A 1.3 kg servo motor hangs beside a hollow reducer in a robot's elbow, and this part carries it and lets the fitter tension the belt between them, by moving the motor 2 mm either way. With the motor's shaft as datum and y toward the reducer, the motor has a 60 mm square flange 6 mm thick, a 50 mm pilot 3 mm high and four M4 clearance holes on a 70 mm circle at 45°; four posts with M4 threads stand at x = ±30, y = 38 and 78 mm, and cables leave a 22 mm bore at y = 58 mm, straight through the part's plane. It goes in through an opening 76 mm wide at the motor and 100 mm wide at the reducer; the belt pulls up to 112 N from torque, and 300 are made a year.

The plate bridges motor and posts in one flat piece, so it's laser cut from S235, tapped and zinc plated. It is 4 mm thick: that hides the 3 mm pilot and gives the motor's M4 screws one diameter of thread. An M4 × 10 screw through the 6 mm flange then ends flush.

Four slots, 4.5 mm wide with 4 mm between end centres, lie along y and give the ±2 mm of belt adjustment. The plate moves with the motor, so the motor's own holes stay round and its 50.1 mm bore keeps it centred.

Cables come through at the reducer's axis, so the upper half is a fork with a 32 mm gap. Its floor at y = 42 mm stays 3 mm clear of the cable bore even with the plate moved fully up. The plate is 62 mm wide at the motor and 74 mm at the posts, and so passes the opening.

The model, in CadQuery:

```python
"""J4 motor plate."""

import cadquery as cq

CLEARANCE = {4: 4.5}
SMALL_MOTOR = dict(pilot=50, pcd=70)
J4 = dict(posts=(40, 60))
BELT = dict(j4_span=58)
MOTOR_PLATE = dict(thick=4, slot=4, half=31, top=86, notch=32)


def corners(x, y, width, height):
    return [(x + i * width / 2, y + j * height / 2) for i, j in ((1, 1), (-1, 1), (-1, -1), (1, -1))]


def mirrored(half):
    """A symmetric polygon from its right half, listed upward."""
    return half + [(-x, y) for x, y in half[::-1] if x]


def motor_plate(outline, slots):
    """Slots along y let the motor slide to tension its belt."""
    return (
        cq.Workplane("XY")
        .polyline(mirrored(outline))
        .close()
        .extrude(MOTOR_PLATE["thick"])
        .edges("|Z")
        .fillet(2)
        .faces(">Z")
        .workplane(origin=(0, 0, 0))
        .circle(SMALL_MOTOR["pilot"] / 2 + 0.05)
        .pushPoints(slots)
        .slot2D(MOTOR_PLATE["slot"] + CLEARANCE[4], CLEARANCE[4], 90)
        # Threads are drawn at their major diameter.
        .polarArray(SMALL_MOTOR["pcd"] / 2, 45, 360, 4)
        .circle(4 / 2)
        .cutThruAll()
    )


half, wide, notch, top = MOTOR_PLATE["half"], J4["posts"][1] / 2 + 7, MOTOR_PLATE["notch"] / 2, MOTOR_PLATE["top"]
outline = [(half, -half), (half, half - 8), (wide, half), (wide, top), (notch, top), (notch, BELT["j4_span"] - notch)]

result = motor_plate(outline, corners(0, BELT["j4_span"], *J4["posts"][::-1]))
```
